A technician opens the latch of a pluggable optical module with this handle and then draws the module out by it, pulling up to 30 N. All positions are in mm from its pivot axis, y forward and z up: it turns on two 1.47 diameter shoulders standing 1.1 out of shell faces at x ±19, under heads of 2.1 diameter, must stay within x ±22, and when shut its bar passes under the module's nose at z -8.9. Between the legs the nose reaches out to x ±20.2 below z -4.4. Swinging 70 degrees forward, it has to push two slider tabs, 2.0 behind the axis at z -3.5 to -1.8, forward by 1.7 against 18 N in all; shut, it must block two slider tongues whose front edges lie at y -5.5, z 0.2, from x ±19.25 outward. Pits in the shell faces at y -4, z 0.25, and again 70 degrees on, are there to hold it in both positions. The finger force should stay under 20 N. Yearly quantity: 20,000.

The legs must spring over the pits and the bar must take 30 N, so I use 0.8 mm stainless 420. It is stamped and bent soft, with inside radii of 1.2, and then hardened. Plating with nickel and copper follows, and a bake.

Fitted, the bar's middle lies 9.8 below the axis and clears the nose by 0.5. With the toe's lever at most 3.5, the finger gives 18 x 3.5 / 9.8 = 6.4 N, plus the detent's drag. With the legs set inward as below, a dimple leaving its pit springs its leg by 0.35 + 0.2 = 0.55. The strip is 2.75 wide, so its bending stiffness is 200,000 x 2.75 x 0.8³ / 12 = 23,500 N mm²; a leg of 10.05 on half a bar of 20.85 then has 23,500 / (10.05² x (10.05 / 3 + 20.85)) = 9.6 N/mm, and presses with 5.3 N. On the dimple's 45 degree flank, with friction taken as 0.3, that drags with 5.3 x 1.3 / 0.7 = 9.8 N, 4 from the axis. Both dimples ask 2 x 9.8 x 4 / 9.8 = 8 N of the finger, which makes 14.4 N in all, under the 20 N.

Each leg runs outside and steps inward to an eye against the shell. A paddle of 5.3 radius grows rearward from the eye. Shut, its tip stands 0.2 in front of the tongue. Its lower edge is angled so that it stands upright after 70 degrees, flat against the slider's tab. An embossed dimple 0.2 high on each paddle clicks into the pits. Parallel legs would only touch the shell: a bend 1 degree too open would lift a dimple by 10.05 x tan 1° = 0.18, almost out of its pit, and the bail would then not be held. So each free leg leans 2 degrees inward, and each dimple is pressed in by 10.05 x tan 2° = 0.35 of spring; a bend 1 degree too open still leaves 0.18. The sprung legs bow the bar's middle up towards the nose, by 5.3 x 10.05 x 20.85² / (2 x 23,500) = 0.49 while the dimples are out of their pits, and the nose's front edge, at y 1.3, passes a straight bar at only 0.4. Half of the lean therefore comes from the bends between bar and legs, and half from a bend of 2 degrees in the bar's middle, which hangs 20.85 x tan 1° = 0.36 lower until the bail is fitted. Shut, the bar is then straight within 0.06, and in passing the nose it rises by no more than 0.2. The program builds this free form. The eye's hole is 1.65.

The part in CadQuery (millimetres):

```python
"""Bail."""

from math import cos, radians, sin, tan
import cadquery as cq

HEAD_FLANK = 21.25
CHANNEL_X = 19
BAIL_T = 0.8
BEND_R = 1.2  # inside radius, the least that the bail bears
STROKE = 1.7
DRIVE_Y = 104.2
PIVOT_Y = 106.2
PIVOT_D = 1.5
PIVOT_PLAY = 0.15
BAIL_REACH, BAIL_BACK, HUB_R = 9.8, 1.2, 1.55
LEG_X, HUB_X, JOGGLE_Z = HEAD_FLANK - BAIL_T / 2, CHANNEL_X + BAIL_T / 2, (-4.05, -2.3)
PINCH = 2  # degrees that each free leg leans in, half by its bend to the bar and half by one in the bar's middle
BAR_START = (-1, (LEG_X + 1) * tan(radians(PINCH / 2)) - BAIL_REACH)  # past the middle, where the bar is trimmed
BAIL_PATH = [BAR_START, (LEG_X, -BAIL_REACH), (LEG_X, JOGGLE_Z[0]), (HUB_X, JOGGLE_Z[1]), (HUB_X, 0)]
SWING = 70  # until the bar stands before the ports
PADDLE_R, PADDLE_THROAT, TOE_R, TOE_Y = 5.3, (-2.75, 0.1), 0.5, DRIVE_Y + STROKE
DIMPLE_AT, DIMPLE_TOP, DIMPLE_H = (-4, 0.25), 1, 0.2  # clicks into a pit of the shell, shut and open


def bent(plane, path, thick):
    """The section of a strip that is bent along this middle line."""
    points = [cq.Vector(*p) for p in path]
    runs = [(b - a).normalized() for a, b in zip(points, points[1:])]
    normals = [cq.Vector(-run.y, run.x) for run in runs]

    def side(d):
        """The ends of the lines and arcs at distance d from the middle line."""
        stops = [points[0] + normals[0] * d]
        for i, corner in enumerate(points[1:-1]):
            trim = (BEND_R + thick / 2) * tan(runs[i].getAngle(runs[i + 1]) / 2)
            stops.append(corner - runs[i] * trim + normals[i] * d)
            stops.append(corner + runs[i + 1] * trim + normals[i + 1] * d)
        return stops + [points[-1] + normals[-1] * d]

    right, left = side(-thick / 2), side(thick / 2)[::-1]
    section = plane.moveTo(right[0].x, right[0].y)
    for stops in (right[1:], left[1:]):
        for start, end in zip(stops[:-1:2], stops[1::2]):
            section = section.lineTo(start.x, start.y).tangentArcPoint(end, relative=False)
        section = section.lineTo(stops[-1].x, stops[-1].y)
        if stops[-1] is right[-1]:
            section = section.lineTo(left[0].x, left[0].y)
    return section.close()


def dimple(x):
    """The detent's cone, which points inward from a face at x; measured from the pivot."""
    top = DIMPLE_TOP / 2
    return cq.Workplane(
        obj=cq.Solid.makeCone(
            top, top + DIMPLE_H, DIMPLE_H, cq.Vector(x - DIMPLE_H, *DIMPLE_AT), cq.Vector(1, 0, 0)
        )
    )


def bail_hub():
    """The eye and its paddle. Shut, the tip blocks the slider; the toe draws it, and stands upright at the end of the swing."""
    y, z = PADDLE_THROAT
    tip = -PADDLE_R - TOE_R
    toe = [(u, (u * cos(radians(SWING)) + PIVOT_Y - TOE_Y) / sin(radians(SWING))) for u in (y, tip)]
    plane = cq.Workplane("YZ", origin=(CHANNEL_X, 0, 0))
    paddle = (
        plane.polyline([(0, z), (y, z), *toe, (tip, HUB_R), (0, HUB_R)])
        .close()
        .extrude(BAIL_T)
        .intersect(plane.circle(PADDLE_R).extrude(BAIL_T))
    )
    corners = [
        paddle.edges("|X").edges(cq.selectors.NearestToPointSelector((HUB_X, *corner))).val()
        for corner in (toe[0], (-PADDLE_R, HUB_R))
    ]
    return paddle.newObject(corners).fillet(TOE_R).union(plane.circle(HUB_R).extrude(BAIL_T))


bail = (
    bent(cq.Workplane("XZ", origin=(0, -BAIL_BACK, 0)), BAIL_PATH, BAIL_T)
    .extrude(-(BAIL_BACK + HUB_R))
    .union(bail_hub())
    .cut(cq.Workplane("YZ").circle((PIVOT_D + PIVOT_PLAY) / 2).extrude(HEAD_FLANK))
    .union(dimple(CHANNEL_X))
    .cut(dimple(CHANNEL_X + BAIL_T))
    # Drawn with its leg upright; now the leg leans in, and the bar is trimmed at the middle
    .rotate((LEG_X, 0, -BAIL_REACH), (LEG_X, 1, -BAIL_REACH), -PINCH)
    .cut(cq.Workplane("YZ").rect(4 * BAIL_REACH, 4 * BAIL_REACH).extrude(-BAIL_REACH))
    .mirror("YZ", union=True)
)

result = bail
```
